The slack lower run of a 06B roller chain passes close over a steel cross tube in a small electric vehicle and would rub on its edge when it sags. Measured from the middle of the tube's rear face, which is 40 mm high, the taut chain's underside crosses that face 27.4 mm up and falls away to the rear at 30 degrees; the chain is about 13 mm wide and runs at up to 2.6 m/s, open to dirt and rain. Design the part that carries the sagging run, to be held by two 4.2 × 25 mm tapping screws in the tube's 1.5 mm wall. The year's only vehicle has two chains and needs one for each.

The chain only rests here with part of its own weight, so wear and noise matter more than strength. PA6 runs against steel without regular grease and doesn't rust.

The top face slopes at the chain's own 30 degrees, so the links lie on a face and not on an edge. Its line meets the tube's face 24.5 mm above the middle, which leaves 2.5 mm under the taut chain: the slider touches only when the chain sags. With its edge rounded, it still stands 3 mm above the tube, so the chain can't reach the steel. Both top edges have a 2 mm radius to lead the links on.

The block is 36 mm wide, well beyond the chain, and 18 mm thick, which leaves 7 mm of the screws for the tube's wall. The two 4.5 mm holes are 20 mm apart, and the heads lie on the rear face, below the chain. Both are milled on their side from plate.

The model, in build123d:

```python
"""Chain slider. It carries the roller chain's slack run over the rear cross member."""

import math
from build123d import *

SLIDER_W, SLIDER_T, SLIDER_Z, SLIDER_SLOPE, SLIDER_SCREWS = 36, 18, (-8, 24.5), 30, (-10, 10)  # under each roller chain; heights from the tube's middle
CUT = Mode.SUBTRACT


def tan(degrees):
    return math.tan(math.radians(degrees))


def outline(corners, plane=Plane.XY):
    """A closed sketch through corners (a, b) or (a, b, radius)."""
    with BuildSketch() as flat:
        with BuildLine():
            Polyline(*[c[:2] for c in corners], close=True)
        make_face()
        for a, b, r in (c for c in corners if c[2:] and c[2]):
            fillet(flat.vertices().sort_by_distance((a, b, 0))[0], r)
    face = flat.face()
    return plane * (face if face.normal_at().Z > 0 else -face)


def holes(d, spots, plane=Plane.XY, reach=(-1000, 1000)):
    """Holes square to the plane."""
    add([Solid.make_cylinder(d / 2, reach[1] - reach[0], Plane(plane.from_local_coords((*p, reach[0])), plane.x_dir, plane.z_dir)) for p in spots], mode=CUT)


low, high = SLIDER_Z
with BuildPart() as slider:
    extrude(outline([(0, low), (SLIDER_T, low), (SLIDER_T, high - SLIDER_T * tan(SLIDER_SLOPE), 2), (0, high, 2)], Plane.YZ), SLIDER_W / 2, both=True)
    holes(4.5, [(x, 0) for x in SLIDER_SCREWS], Plane.XZ)

result = slider.part
```
